- Keeps the straight top run of a roller chain on six 17-tooth sprockets. The run only touches the middle four, so it could lift off their teeth.
- Datum: the sprockets' axes, with the mounting wall's face as x = 0.
- Chain: 06B, moving at about 0.2 m/s both ways. Its plates reach z = 30.05 and lie from x = 8.5 to 19.5. Sprocket tips stand 1.8 mm above the chain's pitch line.
- Outer sprockets are at y = ±381; side sheets limit the length to y = ±427.
- Wall: 2.5 mm steel with 4.5 mm holes at y = 0 and ±305, z = 35.75, open from behind.
- A cover lies at z = 43.5.
- No regular oiling. 40 a year.

A plain bar above the chain does the job, if the chain can rub on it dry. Acetal slides well on steel without oil and comes as strip, so the guide is sawn to size and only drilled and tapped.

Its underside lies at z = 30.75, a gap of 0.7 mm to the plates. The chain touches it only when it lifts, and 0.7 is well under the 1.8 mm of tooth above the pitch line, so it can't jump while the bar is straight.

The bar is 10 mm high, which leaves 2.7 mm under the cover, and 20 mm deep from the wall, just past the chain's outer plates. At 810 mm it reaches 24 mm beyond each outer sprocket's axis, so the chain is already held where it runs on.

Three M4 threads run through the 20 mm depth. Screws from behind the wall hold it, and nothing stands out on the chain's side.

Three round holes in the wall would leave the bar too little room to grow. From 20 to 40 °C acetal gains about 0.6 mm on steel over the 305 mm between screws, and an M4 screw in a 4.5 mm hole can move only 0.25, so the other 0.35 could bow the bar onto the chain or away from it. The wall's designer is therefore asked to make the two outer holes slots of 4.5 x 6 mm along y, which give 1 mm each way. The middle hole stays round and places the bar.

The outer screws are tightened to only 0.5 Nm, so that they slide in their slots. Each then presses with about 600 N and slips at some 250, with a friction of 0.2 under both head and bar; the bar bows only at about 500.

The model, in FreeCAD:

```python
"""Chain guide. Keeps the chain's top run in mesh with the sprockets. z = 0 is the bar's mid-height, 35.75 above the sprockets' axes."""

import FreeCAD as App
import Part
from FreeCAD import Vector

GUIDE, GUIDE_SCREWS = (20, 810, 10), (-305, 0, 305)

guide = Part.makeBox(*GUIDE, Vector(0, -GUIDE[1] / 2, -GUIDE[2] / 2))
for y in GUIDE_SCREWS:
    guide = guide.cut(Part.makeCylinder(4 / 2, GUIDE[0], Vector(0, y, 0), Vector(1, 0, 0)))  # M4

result = guide
Part.show(result)
```
